- This is the moving half of a pressure regulator's valve: it shuts upward against a plastic seat and is pushed open from above.
- Heights are from the seat's lower face, on the common axis.
- Seat: 2.8 mm bore, 2.5 mm long, with a sharp lower edge.
- Well below the seat: 6 mm bore, floor at −13.8 mm. Supply gas rises through it and must get past the poppet.
- Spring on that floor: 5.7 mm outside, 4.3 mm inside, giving 16 N at 10.25 mm length.
- Diaphragm: its flat underside is at +3.7 mm when the valve is shut, and moves down 0.25 mm to open it.
- Gas: clean dry nitrogen or argon, up to 10.3 bar below, 0 to 6 bar or vacuum above. No grease, no shed particles.
- 1,000 a year; −10 to 60 °C.

The poppet has to centre itself on the seat, yet let gas by in the same bore. A 5.9 mm body guides it in the 6 mm well with 0.05 mm a side. Two flats 3.6 mm apart open about 8 mm² past it. The spring's top coil lies across these openings and leaves about 2.7 mm². That is less than the 4.4 mm² between stem and seat bore, but more than the 1.5 mm² that the cone opens at its full 0.25 mm, so the body does not throttle the flow.

The flats leave the 45° cone fully round up to 3.6 mm diameter. It seals at 2.8 mm, so the sealing line is unbroken, with 0.4 mm to spare all round.

A 1.5 mm stem passes through the seat and just touches the diaphragm when shut. To open against vacuum, it carries the 16 N spring plus 1.13 MPa × 6.2 mm² = 7.0 N of gas, about 13 MPa in the stem.

The piece is turned from 316L, so that body, cone and stem share one axis, and the flats are milled. Electropolishing leaves a smooth surface that holds and sheds fewer particles.

CAD program (OpenSCAD, mm):

```openscad
// Poppet, stem up. z = 0 is its underside, 3.55 mm below the seat's lower face when shut.
// REG_LIP, REG_SEAT_Z and POPPET_Z are heights above the foot of the regulator's body.

$fn = 96;

FIT = 0.05;
WIDTH = 28.6;
REG_LIP = 36;
REG_SEAT_BORE = 2.8;
REG_SEAT_Z = REG_LIP - 3.7;
WELL_D = 6;
POPPET_AF = 3.6;
POPPET_GUIDE = 2;
POPPET_STEM_D = 1.5;
POPPET_D = WELL_D - 2 * FIT;
POPPET_Z = REG_SEAT_Z - (POPPET_D - REG_SEAT_BORE) / 2 - POPPET_GUIDE;

cone = (POPPET_D - POPPET_STEM_D) / 2;

intersection() {
    rotate_extrude()
        polygon([
            [0, 0],
            [POPPET_D / 2, 0],
            [POPPET_D / 2, POPPET_GUIDE],
            [POPPET_STEM_D / 2, POPPET_GUIDE + cone],
            [POPPET_STEM_D / 2, REG_LIP - POPPET_Z],
            [0, REG_LIP - POPPET_Z]
        ]);
    cube([WIDTH, POPPET_AF, WIDTH], center = true);  // gas passes the two flats
}
```
